A gait trainer stands on screwed rubber feet, and this part joins one of them to the frame. Above it is the flat underside of a 50 mm wide steel box tube with 2 mm walls, 32 mm over the floor, to which it is welded. Below it is the foot, 36 mm across and 13 mm high, with an M10 stud 12 mm long; 1 mm should stay free above the rubber for levelling. The foot carries up to 610 N. We need 120 a year.

A 2 mm tube wall is too thin to hold an M10 thread, so the thread gets a body of its own. The heights settle its length: from 14 mm above the floor, just over the rubber, to the tube at 32 mm, which is 18 mm.

I turn it from 30 mm S235 bar, the same weldable grade as a plain frame tube. At 30 mm it sits well inside the 50 mm tube, with room for a weld all round, and leaves 10 mm of wall beside the thread.

The hole runs right through. With the foot at its normal height, 11 mm of the stud is engaged, so the foot can still be screwed out a few millimetres on an uneven floor. The thread is cut after welding, since heat and spatter would spoil it. Both outer edges have a 0.5 mm chamfer.

The part in CadQuery (millimetres):

```python
"""Foot boss; z = 0 is its lower face, 14 mm above the floor."""

import cadquery as cq

LEAD_IN = 0.5

FOOT_M = 10
BOSS_D, BOSS_Z0 = 30, 14
CROSS_H = 40
CROSS_Z = 52

result = (
    cq.Workplane("XY")
    .circle(BOSS_D / 2)
    .extrude(CROSS_Z - CROSS_H / 2 - BOSS_Z0)
    .faces("<Z or >Z")
    .edges()
    .chamfer(LEAD_IN)
    .faces(">Z")
    .workplane()
    .hole(FOOT_M)
)
```
